Top member of a small press frame. A hot head hangs below it on four shoulder screws, and pushes it upwards through springs when the press closes. Datum: press axis and the bridge's top face; y positive to the rear.

1. Uprights stand with inner faces at x ±83 and have M4 clearance holes at y ±40, 11 mm down.
2. A front wall has its rear face at y -70.5, with M4 clearance holes at x ±68, 11 mm down.
3. Four spring seats at x ±60, y ±30 have necks of 10.8 mm and 17 mm flanges bearing from below. Shoulder-screw heads of 13 mm rest on top at the same points.
4. Together the seats push up with 300 N.
5. Screws with 7 mm heads at x ±44, y ±30 below must be reachable from above, as must the middle of the head.
6. Three cable clips on M4 screws are held at the rear and top.

1,500 are made yearly.

With 75 N at each seat, stiffness for little metal is what counts. A 2 mm DC01 plate with four flanges turned down 18 mm gives it, laser-cut, folded and zinc-plated.

The seats stand 23 mm from the uprights, so the bending moment is 150 x 23 = 3,450 N mm. The front and rear flanges alone have a section modulus of 2 x 2 x 18² / 6 = 216 mm³, which gives about 16 MPa; the clinch holes near mid-height add little.

The flanges also meet the uprights and the front wall, and carry clinch nuts for their M4 screws. They stop 5 mm short of each other's faces at the corners.

Holes of 11 mm centre the spring seats and are still covered by the 13 mm screw heads. Holes of 10 mm pass the head's screws, and a 70 x 60 mm window opens the middle for service.

CAD program (OpenSCAD, mm):

```openscad
/* Bridge. */

$fn = 96;

SHEET = 1.5;
PLATE = 2;
CLINCH = 5.4;  // shank of the M4 self-clinching nuts
FLANGE = 18;
AXIS_Y = 60;
FRAME_X = 85;
TIE_Y = 40;
BRIDGE_BACK = 52;
WALL_Y = -12;
INSIDE_X = FRAME_X - PLATE;
FLANGE_HOLE = 11;
POST_X = 44;
POST_Y = 30;
POST_D = 10;
BOLT_X = 60;
SEAT_D = 11;
SIDES = [-1, 1];

WALL_SCREW_X = 68;
BACK_CLIP_XS = [-25, 40];
TOP_CLIP = [-56, 10 - AXIS_Y];
WINDOW = [70, 60];
WINDOW_R = 8;

RELIEF = 2 * PLATE + 1;  // a flange ends this far short of the next one's outer face
eps = 0.01;

// An area from lo to hi with its top at y = top, its upper corners rounded
module arch(lo, hi, bottom, top, r) {
    hull() {
        translate([lo, bottom]) square([hi - lo, 1]);
        for (x = [lo + r, hi - r])
            translate([x, top - r]) circle(r);
    }
}

// Section of a bent sheet with a flange turned down at each end
module folded(lo, hi) {
    difference() {
        arch(lo, hi, -FLANGE, 0, 2 * PLATE);
        arch(lo + PLATE, hi - PLATE, -FLANGE - eps, -PLATE, PLATE);
    }
}

// A plate between the uprights with four flanges turned down, its top at z = 0
module pan(front, back) {
    translate([0, back - RELIEF, 0])
        rotate([90, 0, 0])
            linear_extrude(back - front - 2 * RELIEF)
                folded(-INSIDE_X, INSIDE_X);
    translate([RELIEF - INSIDE_X, 0, 0])
        rotate([90, 0, 90])
            linear_extrude(2 * (INSIDE_X - RELIEF))
                folded(front, back);
}

// A cutter through one thickness of plate, centred on the outer face
module hole(d) {
    cylinder(d = d, h = 3 * PLATE, center = true);
}

module bridge() {
    front = WALL_Y + SHEET - AXIS_Y;

    difference() {
        pan(front, BRIDGE_BACK);

        for (s = SIDES, t = SIDES)
            translate([s * BOLT_X, t * POST_Y, 0]) hole(SEAT_D);

        translate([0, 0, -PLATE - eps])
            linear_extrude(PLATE + 2 * eps)
                offset(r = WINDOW_R)
                    square([WINDOW[0] - 2 * WINDOW_R, WINDOW[1] - 2 * WINDOW_R], center = true);

        // the head's screws come out through these
        for (s = SIDES, t = SIDES)
            translate([s * POST_X, t * POST_Y, 0]) hole(POST_D);

        // Bridge screws
        for (s = SIDES, t = SIDES)
            translate([s * INSIDE_X, t * TIE_Y, -FLANGE_HOLE])
                rotate([0, 90, 0]) hole(CLINCH);

        // Wall screws
        for (s = SIDES)
            translate([s * WALL_SCREW_X, front, -FLANGE_HOLE])
                rotate([90, 0, 0]) hole(CLINCH);

        // Clip screws
        for (x = BACK_CLIP_XS)
            translate([x, BRIDGE_BACK, -FLANGE_HOLE])
                rotate([90, 0, 0]) hole(CLINCH);
        translate(TOP_CLIP) hole(CLINCH);
    }
}

bridge();
```
